To change speed on our bandsaw, the user lifts the motor by hand and shifts the belt. Design the arm between the motor's swinging plate and the grip.

The plate's rear face has two M6 threads 52 mm apart, on a line that falls 7° to the right. The plate is 10 mm thick and ends 74 mm beyond the left thread. Its pivot lies 246 mm left of that thread and 63 mm below it. Plate, motor and pulley weigh 45 kg together, with their weight 150 mm to the right of the pivot.

The grip is 108 mm long, has an M10 stud of 12 mm, and should point to the rear, clear of the plate. Nobody should need more than 200 N to lift. We need 500 a year.

For 200 N the grip must stand at least 45 x 9.81 x 150 / 200 = 331 mm from the pivot. I put it at 407 mm, which brings the lift down to 163 N.

A single 18 mm rod of S235 does the job: 174 mm parallel to the plate, then bent to the rear with a 27 mm radius. Its end stands 69 mm behind the plate and is tapped M10, 15 mm deep, for the grip.

A round rod would roll under the load, as the hand pulls about 116 mm behind it. So 2 mm is milled off one side, over the length that lies on the plate. This gives a flat seat 11 mm wide. The twist of 163 N x 116 mm = 19 N·m then puts about 1.7 kN into each M6 screw. The screws pass right through the rod, in 6.6 mm holes. On the rod's round back, a 10.5 mm button head would touch only the crest and stand 1.7 mm clear at its sides, so it would bite in and could work loose. So each hole has a spot face on the rear side, 12 mm wide and 2 mm deep. That leaves 14 mm of rod under the heads, and M6 x 20 screws reach 6 mm into the plate.

The model, in CadQuery:

```python
"""Motor handle. Along x, then bent to +y, the rear.

The origin is on the rod's axis at its left end, 12 left of the plate's left thread and 7 behind the plate.
"""

import cadquery as cq

HANDLE_D = 18
HANDLE_L = 174
HANDLE_OUT = 62
HANDLE_BEND = 27
HANDLE_SCREWS = (12, 64)
HANDLE_FLAT, HANDLE_FLAT_L = 7, 96  # its seat on the motor plate, from the rod's axis
SPOT_D, SPOT_DEPTH = 12, 2  # the spot faces for the screws' heads, on the rod's round back
GRIP_STUD = 12
CLEAR = {3: 3.4, 4: 4.5, 5: 5.5, 6: 6.6, 8: 9, 10: 11, 12: 13.5}

path = (
    cq.Workplane("XY")
    .lineTo(HANDLE_L - HANDLE_BEND, 0)
    .tangentArcPoint((HANDLE_L, HANDLE_BEND), relative=False)
    .lineTo(HANDLE_L, HANDLE_OUT)
)
handle = cq.Workplane("YZ").circle(HANDLE_D / 2).sweep(path)

seat = (
    cq.Workplane("XY", origin=(-HANDLE_D, -2 * HANDLE_D, -HANDLE_D))
    .box(
        HANDLE_D + HANDLE_FLAT_L + 8,
        2 * HANDLE_D - HANDLE_FLAT,
        2 * HANDLE_D,
        centered=False,
    )
    .edges("|Z")
    .fillet(8)
)
handle = handle.cut(seat)

screws = (
    cq.Workplane("XZ", origin=(0, HANDLE_D, 0))
    .pushPoints([(s, 0) for s in HANDLE_SCREWS])
    .circle(CLEAR[6] / 2)
    .extrude(2 * HANDLE_D)
)
spots = (
    cq.Workplane("XZ", origin=(0, HANDLE_D, 0))
    .pushPoints([(s, 0) for s in HANDLE_SCREWS])
    .circle(SPOT_D / 2)
    .extrude(HANDLE_D / 2 + SPOT_DEPTH)
)
grip_hole = (
    cq.Workplane("XZ", origin=(HANDLE_L, HANDLE_OUT, 0))
    .circle(10 / 2)
    .extrude(GRIP_STUD + 3)
)

result = handle.cut(screws).cut(spots).cut(grip_hole)
```
